This piece joins two parallel beams of a building-kit toy across a gap one layer wide. One of the six in each toy is also its display lock: a child draws it straight off two holes by hand, and that should take no more than 25 N.

From the middle of the piece, the holes to engage lie at −8 and +8 mm along the beams, on both sides. The beams' near faces are 4.1 mm from the middle plane and their far faces 11.9 mm. Bores are 4.0 mm, with a recess 5.1 mm wide and 0.9 mm deep at each face.

It should also accept the kit's 3.8 mm pins from above at −8 and +8 mm, and across the beams at 0.

As a lock it holds 10 N along the line of the two holes. Yearly need: 300,000.

Two beams and four holes suggest one body with four built-in pins, which saves loose pins and holds the gap. The body is 7.8 mm square and 23.8 mm long.

The lock sets the pins. Each is a 3.8 mm tube, smooth and without friction ribs, so it draws off freely. Its lips spread to 4.6 mm and slope at 45° behind. The slit is 7.0 mm long in a pin that stands about 8 mm out, which makes the legs supple: about 1.7% strain as they pass the bore, and an estimated 10 N a pin. Two pins then need about 20 N, to be tested. Acetal springs back from such strain again and again.

It is injection moulded, with a slide on each side to free the pins. Upright holes stand at both ends. In the middle, pockets from above and below leave a 6 mm tube round the cross hole, so no thick lump remains.

A plain 4.0 mm cross hole would not take the kit's pins properly: their collars are 4.9 mm wide and sink 0.7 mm into each piece, and their lips spread to 4.6 mm. So both mouths of that hole have the beams' recess, 5.1 mm wide and 0.9 mm deep, which fits within the 1.1 mm side walls. At the recess's floor the bore also has the 0.3 mm chamfer that the upright holes have, or its edge would keep the lips pressed in by about 0.2 mm.

CAD program (CadQuery, mm):

```python
"""Pin block. The origin is its middle; X runs along the beams, Z across them, and Y is up."""

import math
import cadquery as cq

PITCH = 8.0
PLAY = 0.2
WIDTH = PITCH - PLAY  # the square section of a beam, and of this block
DRAFT, HOLE_DRAFT = 1.0, 0.6
LEAD_IN = 0.3  # the chamfer at the mouths of holes
BORE_D = 4.0
RECESS_D, RECESS_DEPTH = 5.1, 0.9  # takes a pin's collar or lips
NOTCH_WIDTH, NOTCH_DEPTH = 1.6, 2.6
RIM = 1.1
CORING_DEPTH = 2.9
GATE_SINK, GATE_NOTCH = 0.5, 2.4  # where a gate lies on a face that fits, its scar is sunk in a flat or notch so deep and wide
PIN_D, PIN_BORE = BORE_D - PLAY, 1.8
PIN_SHORTFALL = 0.15  # a pin ends this far inside its last layer
LIP_RISE = 0.3  # a lip is a disc of the bore's size, set so far out: its leg closes by as much
LIP_SLOPE, LIP_LAND, LIP_LEAD = 0.5, 0.2, 0.6  # the back slopes at 45 degrees, so that a hand can pull the kit apart
SLIT_WIDTH = 1.2
LIGHT_SLIT = 7.0  # pin blocks, as one of them is the lock: 1.7% strain, and 10 N a pin
BLOCK_LENGTH = 3 * PITCH - PLAY
BLOCK_POCKET = WIDTH - 2 * RIM
HOLE_TUBE_D = 6.0


def pin_hole(notch_length):
    """The room of a round hole along Z, narrowest in the middle, with a chamfer, a recess and two notches at each mouth; a notch length of 0 leaves the notches out."""
    slope = math.tan(math.radians(HOLE_DRAFT))
    floor, top = WIDTH / 2 - RECESS_DEPTH, WIDTH / 2 + PLAY
    chamfer_from = (floor - LEAD_IN) / (1 - slope)  # where the chamfer meets the drafted bore
    room = (
        cq.Workplane("XZ")
        .polyline([
            (0, 0),
            (BORE_D / 2, 0),
            (BORE_D / 2 + chamfer_from * slope, chamfer_from),
            (BORE_D / 2 + LEAD_IN, floor),
            (RECESS_D / 2, floor),
            (RECESS_D / 2 + (top - floor) * slope, top),
            (0, top),
        ])
        .close()
        .revolve(360, (0, 0), (0, 1))
    )
    if notch_length:
        notches = (
            cq.Workplane("XY", origin=(0, 0, top))
            .rect(notch_length, NOTCH_WIDTH)
            .extrude(-NOTCH_DEPTH - PLAY, taper=HOLE_DRAFT)
        )
        room = room.union(notches)
    return room.union(room.mirror("XY"))


def lip(back, lead):
    """A disc of the bore's size along Z: its land ends at the origin, with a ramp so long behind it and one before it."""
    edge, narrow = BORE_D / 2, BORE_D / 2 - LIP_SLOPE
    return (
        cq.Workplane("XZ")
        .polyline([(0, -LIP_LAND - back), (narrow, -LIP_LAND - back), (edge, -LIP_LAND), (edge, 0), (narrow, lead), (0, lead)])
        .close()
        .revolve(360, (0, 0), (0, 1))
    )


def peg(slit, root):
    """A pin's slit end along Z, with two lips at its tip and a tapered bore; root reaches back into what carries it."""
    tip = PITCH - PIN_SHORTFALL
    disc = lip(LIP_SLOPE, LIP_LEAD)
    slot = cq.Workplane("XZ", origin=(0, 0, tip)).slot2D(2 * slit, SLIT_WIDTH, 90).extrude(PIN_D, both=True)
    bore = cq.Solid.makeCone(PIN_BORE / 2 - PITCH * math.tan(math.radians(HOLE_DRAFT)), PIN_BORE / 2, PITCH)
    return (
        cq.Workplane("XY", origin=(0, 0, -root))
        .circle(PIN_D / 2)
        .extrude(root + tip - LIP_LEAD)
        .union(disc.translate((LIP_RISE, 0, tip - LIP_LEAD)))
        .union(disc.translate((-LIP_RISE, 0, tip - LIP_LEAD)))
        .cut(slot)
        .cut(bore)
    )


shank = peg(LIGHT_SLIT, PLAY)
upright_holes = (-1, 1)

room = pin_hole(WIDTH - 2 * RIM).rotate((0, 0, 0), (1, 0, 0), 90)
cross_room = pin_hole(0)  # takes a pin's collar and lips as a beam does; notches would leave its tube too thin

pocket = (
    cq.Workplane("XZ")
    .workplane(offset=WIDTH / 2)
    .rect(BLOCK_POCKET, BLOCK_POCKET)
    .extrude(-CORING_DEPTH, taper=DRAFT)
    .cut(cq.Workplane("XY").circle(HOLE_TUBE_D / 2).extrude(WIDTH / 2, both=True))
)

gate_flare = WIDTH * math.tan(math.radians(DRAFT))
gate = (
    cq.Workplane("XZ", origin=(BLOCK_LENGTH / 2, 0, 0))
    .rect(2 * GATE_SINK, GATE_NOTCH)
    .workplane(offset=WIDTH / 2)
    .rect(2 * GATE_SINK + gate_flare, GATE_NOTCH + gate_flare)
    .loft(ruled=True)
)

part = (
    cq.Workplane("XZ")
    .rect(BLOCK_LENGTH, WIDTH)
    .extrude(WIDTH / 2, both=True, taper=DRAFT)
    .cut(gate)
)
for end in (1, -1):
    pin = shank.translate((end * PITCH, 0, PITCH / 2))
    part = part.union(pin).union(pin.mirror("XY"))
for k in upright_holes:
    part = part.cut(room.translate((k * PITCH, 0, 0)))
part = part.cut(pocket).cut(pocket.mirror("XZ")).cut(cross_room)

result = part
```
